- Keeps a spray hose away from a landing leg where it runs along a drone's boom.
- Datum: the boom tube's axis.
- Boom: 20 mm aluminium tube, free from above.
- Hose: 8 mm outside, parallel to the boom, 54 mm behind it and 10 mm above.
- Both are fitted and removed by hand, and the hose is laid in from above.
- It carries the hose's own weight, and is shaken by propeller wash.
- Spray mix, sun and rain.
- 120 a year.

Loads are tiny, and everything goes on by hand, so one springy piece with two snap jaws does the job without screws.

The boom's jaw opens downward, so the clip is pushed on from above. It is bored to 19.4 mm, under the tube's size, to grip it and not slide along. Sintered PA12 strays by up to about 0.3 mm, so a bore of 19.9 mm could come out at 20.2 mm and sit loose; this one stays at least 0.3 mm under the tube. The mouth is 18.2 mm wide and has to spread by 1.8 mm to pass the tube, which strains the jaw by less than 1%. The hose's jaw opens upward, with a 7.3 mm mouth for the 8 mm hose; its 8.2 mm bore doesn't pinch it. Both mouths flare to lead the tube or hose in.

The jaws are 2 mm thick and 16 mm wide. A stalk that tapers from about 5 to 3 mm joins them.

I sinter it in PA12, which is tough enough to snap again and again. The jaws lie flat in the layers, so opening them doesn't pull the layers apart.

The model, in OpenSCAD:

```openscad
// Hose clip. Snaps onto the boom from above; its stalk holds the feed hose clear of the leg.

$fn = 96;

TUBE_D = 20;
BOOM_Z = 252;
HOSE_CLIP_W = 16;
HOSE_CLIP_WALL = 2;
HOSE_CLIP_BARB = 0.6;
INBOARD_TEE_Y = 54;
HOSE_D = 8;
FEED_Z = 262;

hose = [INBOARD_TEE_Y, FEED_Z - BOOM_Z];
jaws = [[[0, 0], TUBE_D - 0.6, -1], [hose, HOSE_D + 0.2, 1]];  // the boom's bore still grips when sintering leaves it 0.3 wide

module stalk() {
    polygon([
        [0, 0],
        [0, 3 * HOSE_CLIP_WALL],
        hose - [0, HOSE_CLIP_WALL],
        hose - [0, 2.5 * HOSE_CLIP_WALL]
    ]);
}

module bore(d, way) {
    gap = d / 2 - HOSE_CLIP_BARB;
    circle(d = d);
    // flares, to lead the tube in
    polygon([
        [gap, 0],
        [gap, way * d / 5],
        [gap + d / 2, way * 1.2 * d],
        [-gap - d / 2, way * 1.2 * d],
        [-gap, way * d / 5],
        [-gap, 0]
    ]);
}

rotate([90, 0, 90])
    linear_extrude(HOSE_CLIP_W, center = true)
        difference() {
            union() {
                stalk();
                for (jaw = jaws)
                    translate(jaw[0]) circle(jaw[1] / 2 + HOSE_CLIP_WALL);
            }
            for (jaw = jaws)
                translate(jaw[0]) bore(jaw[1], jaw[2]);
        }
```
